A small gearbox grips its motor only at the front, and the rest hangs out behind. This part supports the tail and keeps the motor from moving back.

Take the point where the motor axis meets the frame's rear face as datum. The can is 23.8 mm across and ends 21.4 mm behind it; cans may be up to 0.3 mm longer. At the rear centre is a 6.2 mm bearing boss, with solder tags 6.2 mm above and below the axis, and all of these need a free way out. The frame offers two ears with 1.35 mm pilot holes, 15.2 mm to each side and 2 mm below the axis. A hood on the frame covers everything more than 5.4 mm above the axis near that face. The mounting board lies 15 mm below the axis.

Gear thrust pushes the motor back with up to 4.4 N. The cradle is fitted from behind after the motor. Indoor use, 20,000 a year.

The cradle slides on from behind, so I make it a trough open at the top and draw it from the mould along the motor. It is ABS, injection moulded, with a shell about 1.1 mm thick, which stays 1.6 mm clear of the board.

The room for the can tapers for draft and would leave the tail loose. A straight land in the last 3 mm is therefore 23.7 mm across and grips the 23.8 mm can. Higher up, the mouth narrows to between 23.0 and 22.4 mm, so the motor can't lift out.

Three pips, 0.3 mm high, stand on the back wall. They touch a can of nominal length and crush under a longer one. A 17 mm notch, open upward, lets bearing boss and tags through.

Two flanges, 2 mm thick with 1.9 mm holes, meet the frame's ears. Their edges run slanting into the shell to spread the thrust.

CAD program (build123d, mm):

```python
"""Motor cradle. X runs rearward along the motor and Z up; the brief's datum lies at X = 37.5, Y = 0, Z = 3.5."""

import math
from build123d import *

DRAFT = 0.8
PLAY = 0.2  # of moulded fits, on the diameter
LEAD_IN = 0.3
MOTOR_Z = 3.5
INSIDE = 10.2
CORNER_R, EDGE_R = 3, 0.4
HIGH_POST_Z = 14
TOP_Z = HIGH_POST_Z + CORNER_R
REAR_X = 35.5
COLLAR_D = 26.6
COLLAR_L = 2
EAR_Y = 15.2
EAR_Z = 1.5
EAR_D = 3.8
EAR_HOLE_D = 1.9
CRADLE_X, CRADLE_TOP, CRADLE_MOUTH = REAR_X + COLLAR_L, 8.7, 22.6
CRADLE_BACK, CRADLE_NOTCH_D = 1.2, 17
FLANGE_T, FLANGE_TOP_ANGLE, FLANGE_LOW_ANGLE = 2, 20, 60  # its edges run from the screw's eye into the shell
CRADLE_PRESS, CRADLE_LAND = 0.1, 3  # a straight land at its back grips the motor's tail
PIPS, PIP_D, PIP_H, PIP_R = 3, 0.9, 0.3, 10.2  # on the cradle's back; a motor up to 0.3 too long crushes them
MOTOR_X, MOTOR_D, MOTOR_L = 32, 23.8, 26.9
MOTOR_SEAT_D = MOTOR_D + PLAY


def across(x):
    """The plane at that X. Its own x and y are Y and Z, and it faces the motor's rear."""
    return Plane.YZ.offset(x)


def polar(r, angle):
    return r * math.cos(angle), r * math.sin(angle)


def bore(start, way, d, depth, mouth=LEAD_IN, draft=0):
    """A hole with a lead-in chamfer, to be subtracted; with draft, d is its size at the far end."""
    wide = d / 2 + (depth - mouth) * math.tan(math.radians(draft))
    with BuildPart(mode=Mode.PRIVATE) as hole:
        with BuildSketch(Plane.XZ):
            Polygon((0, 0), (wide + mouth, 0), (wide, mouth), (d / 2, depth), (0, depth), align=None)
        revolve(axis=Axis.Z)
    return Plane(start, z_dir=way) * hole.part


def cradle_room(top):
    """The room for the motor in the cradle, open upward to that height."""
    length = MOTOR_X + MOTOR_L + PIP_H - CRADLE_X
    flare = length * math.tan(math.radians(DRAFT))
    with BuildPart(mode=Mode.PRIVATE) as room:
        with BuildSketch(across(CRADLE_X)):
            with Locations((0, MOTOR_Z)):
                Circle(MOTOR_SEAT_D / 2 + flare)
        extrude(amount=length - CRADLE_LAND, taper=DRAFT)
        add(bore((CRADLE_X + length - CRADLE_LAND, 0, MOTOR_Z), (1, 0, 0), MOTOR_D - CRADLE_PRESS, CRADLE_LAND, PLAY))
        with BuildSketch(across(CRADLE_X)):
            with Locations((0, MOTOR_Z)):
                Rectangle(CRADLE_MOUTH - PLAY + 2 * flare, top - MOTOR_Z, align=(Align.CENTER, Align.MIN))
        extrude(amount=length, taper=DRAFT)
    return room.part


back = MOTOR_X + MOTOR_L + PIP_H
low, high = (Vector(EAR_Y, EAR_Z) + polar(EAR_D / 2, math.radians(angle)) for angle in (-FLANGE_LOW_ANGLE, FLANGE_TOP_ANGLE))
edge = [(INSIDE, low.Y - (low.X - INSIDE) / math.tan(math.radians(FLANGE_LOW_ANGLE))), (low.X, low.Y), (high.X, high.Y),
        (high.X - (CRADLE_TOP - high.Y) * math.tan(math.radians(FLANGE_TOP_ANGLE)), CRADLE_TOP)]
with BuildPart() as cradle:
    with BuildSketch(across(CRADLE_X)):
        with Locations((0, MOTOR_Z)):
            Circle(COLLAR_D / 2 + PLAY / 2)
            Rectangle(COLLAR_D + PLAY, COLLAR_D, align=(Align.CENTER, Align.MIN))
        with Locations((0, CRADLE_TOP)):
            Rectangle(2 * COLLAR_D, 2 * COLLAR_D, align=(Align.CENTER, Align.MIN), mode=Mode.SUBTRACT)
    extrude(amount=back + CRADLE_BACK - CRADLE_X, taper=DRAFT)
    fillet(cradle.edges().group_by(Axis.X)[-1], EDGE_R)
    with BuildSketch(across(CRADLE_X)):  # screw flanges
        with Locations((-EAR_Y, EAR_Z), (EAR_Y, EAR_Z)):
            Circle(EAR_D / 2)
        Polygon(*edge, *[(-y, z) for y, z in reversed(edge)], align=None)
    extrude(amount=FLANGE_T, taper=DRAFT)
    add(cradle_room(TOP_Z), mode=Mode.SUBTRACT)
    with BuildSketch(across(back)):  # way for the rear bearing and the tags
        with Locations((0, MOTOR_Z)):
            Circle(CRADLE_NOTCH_D / 2)
            Rectangle(CRADLE_NOTCH_D, COLLAR_D, align=(Align.CENTER, Align.MIN))
    extrude(amount=CRADLE_BACK, taper=-DRAFT, mode=Mode.SUBTRACT)
    with BuildSketch(across(back)):
        with Locations((0, MOTOR_Z)):
            with PolarLocations(PIP_R, PIPS, start_angle=180, angular_range=180, endpoint=True):
                Circle(PIP_D / 2)
    extrude(amount=-PIP_H, taper=45)
    with Locations(across(CRADLE_X + FLANGE_T)):
        with Locations((-EAR_Y, EAR_Z), (EAR_Y, EAR_Z)):
            Hole(EAR_HOLE_D / 2, FLANGE_T)

result = cradle.part
```
